We need the turning outer ring of a wrist's roll joint. It holds the outer rings of the main bearings and hangs on the joint's hub plate.

All heights are from the hub plate's flat back face, z = 0, minus toward the elbow.
- Hub plate: eight M3 screws on a 120.4 mm circle, standing 4.5 mm out; a 114.26 mm spigot reaches z = -2.33 and presses on the bearings through a shim.
- Bearing pair: 114.3 mm outside, from z = -2.6 to -15.3, with a 0.3 mm shim in front, up to z = -2.3. Only the outer rings, down to 110.2 mm, may be touched.
- Housing: its 128 mm bore slides over this part, rim at z = -6.5, sealed by a 1.5 mm cord. It is screwed down onto the hub plate's front, z = 7.5.
- A fixed lip seal runs on this part at z = -17.3, between 111 and 119 mm. The fixed flange behind it is at z = -18.

Bending is 62 N m. Tank water reaches the outside. Make four a year.

The bearing seat, the stop and the seal's running face must be true to each other, so they belong on one turned piece. I use 6061, hard anodised because a lip seal rubs on it.

The seat is 114.3 mm and ends at a lip of 110.6 mm bore, which touches the outer ring only. The hub's spigot clamps the pair against it. The lip is 2 mm thick, and its back is the seal's track, 0.7 mm clear of the fixed flange.

Eight blind M3 threads, 5.5 mm deep, take the hub plate. Bending loads the worst screw with 4 × 62 / (8 × 0.1204) = 258 N, little for an M3. Blind holes also leave no leak path.

The front is 127.9 mm across for the housing's bore. Its cord groove is 2.1 mm wide with a 125.7 mm floor, which leaves 1.15 mm of metal outside the threads. A 131 mm collar stands behind the housing's rim. Its front is at z = -6.8, which leaves a gap of 0.3 mm: without one, a housing bored a little too deep lands on the collar before it reaches the hub plate, and its screws then pull the plate off this ring.

CAD program (build123d, mm):

```python
"""Coupling ring."""

import math
from collections import namedtuple
from build123d import *

BIG_SLIP = 0.1
LEAD = 0.4
PITCHES = {1.6: 0.35, 2: 0.4, 2.5: 0.45, 3: 0.5, 4: 0.7, 5: 0.8}  # ISO 261
GLAND_DEPTH = 1.15
GLAND_WIDTH = 2.1
DRILL_POINT = 118
Race = namedtuple("Race", "bore outside width")
MAIN_RACE = Race(101.6, 114.3, 6.35)
RACE_BACK = -15.3
RING_BACK = -17.3
RACE_LIP = 110.6
RING_D = 119
HUB_D = 128
HUB_CIRCLE = 120.4
HUB_BOLTS = 8
ROLL_FACE, COLLAR_D, COLLAR_BACK = -144, 131, -154
NECK_BACK = -150.5
COLLAR_GAP = 0.3  # behind the housing's rim, so that the housing seats on the hub plate and not on the collar
Holes = namedtuple("Holes", "places way d depth tap tap_depth sink spot spot_depth ream above", defaults=(0, 0, 0, 0, 0, False, 0))
DOWN = (0, 0, -1)


def polar(r, angle, z):
    return r * math.cos(math.radians(angle)), r * math.sin(math.radians(angle)), z


def circle(d, count, z, start=0):
    return [polar(d / 2, start + 360 * k / count, z) for k in range(count)]


def tapped(m, places, way, depth, through=False):
    """A tapped hole; a blind one is drilled two pitches deeper than its thread."""
    p = PITCHES[m]
    depth += 2 * p * through
    return Holes(places, way, round(m - p, 2), depth + 2 * p, tap=m, tap_depth=depth)


HUB_THREADS = tapped(3, circle(HUB_CIRCLE, HUB_BOLTS, 0), DOWN, 5.5)
COUPLING_HOLES = [HUB_THREADS]


def outline(*corners):
    """A half section in the XZ plane from (diameter, z) or (diameter, z, chamfer)."""
    spots, points = [Vector(c[0] / 2, 0, c[1]) for c in corners], []
    for k, (corner, spot) in enumerate(zip(corners, spots)):
        beside = (spots[k - 1], spots[(k + 1) % len(spots)])
        points += [spot + (other - spot).normalized() * corner[2] for other in beside] if len(corner) > 2 else [spot]
    return Face(Wire.make_polygon(points))


def annulus(bore, outside, z0, z1, *edge):
    return outline((bore, z0, *edge), (outside, z0, *edge), (outside, z1, *edge), (bore, z1, *edge))


def turn(section, frame=Location(), mode=Mode.ADD):
    revolve(frame * section, Axis(frame), mode=mode)


def bore(section, frame=Location()):
    turn(section, frame, Mode.SUBTRACT)


def drill(table):
    """Cuts each row of holes, with its counterbore or countersink, its thread at the major diameter and the drill's point."""
    for h in table:
        steps = [(h.spot, h.spot_depth)] * bool(h.spot) + [(h.tap, h.tap_depth)] * bool(h.tap) + [(h.d, h.depth)] * bool(h.d)
        steps += [(h.d - 0.2, h.depth + 0.6)] * h.ream
        corners, z = [(0, -h.above)], -h.above
        for d, depth in steps:
            corners += [(d, z), (d, depth)]
            z = depth
        if h.sink:
            corners[1:2] = [(h.sink + 2 * h.above, -h.above), (steps[0][0], (h.sink - steps[0][0]) / 2)]
        tip = steps[-1][0] / 2 / math.tan(math.radians(DRILL_POINT / 2)) if h.d else 0
        cutter = Solid.revolve(outline(*corners, (0, z + tip)), 360, Axis.Z)
        add([Plane(p, z_dir=h.way).location * cutter for p in h.places], mode=Mode.SUBTRACT)


def race_seat():
    """The corners of the main bearings' seat and lip, from front to back."""
    return (MAIN_RACE.outside, 0, LEAD), (MAIN_RACE.outside, RACE_BACK), (RACE_LIP, RACE_BACK), (RACE_LIP, RING_BACK), (RING_D, RING_BACK)


back, front, pilot = COLLAR_BACK - ROLL_FACE, NECK_BACK - ROLL_FACE, HUB_D - BIG_SLIP
with BuildPart() as ring:
    turn(outline(*race_seat(), (RING_D, back), (COLLAR_D, back, 0.6), (COLLAR_D, front - COLLAR_GAP), (pilot, front - COLLAR_GAP), (pilot, 0, LEAD)))
    bore(annulus(HUB_D - 2 * GLAND_DEPTH, HUB_D, (front - GLAND_WIDTH) / 2, (front + GLAND_WIDTH) / 2))
    drill(COUPLING_HOLES)

result = ring.part
```
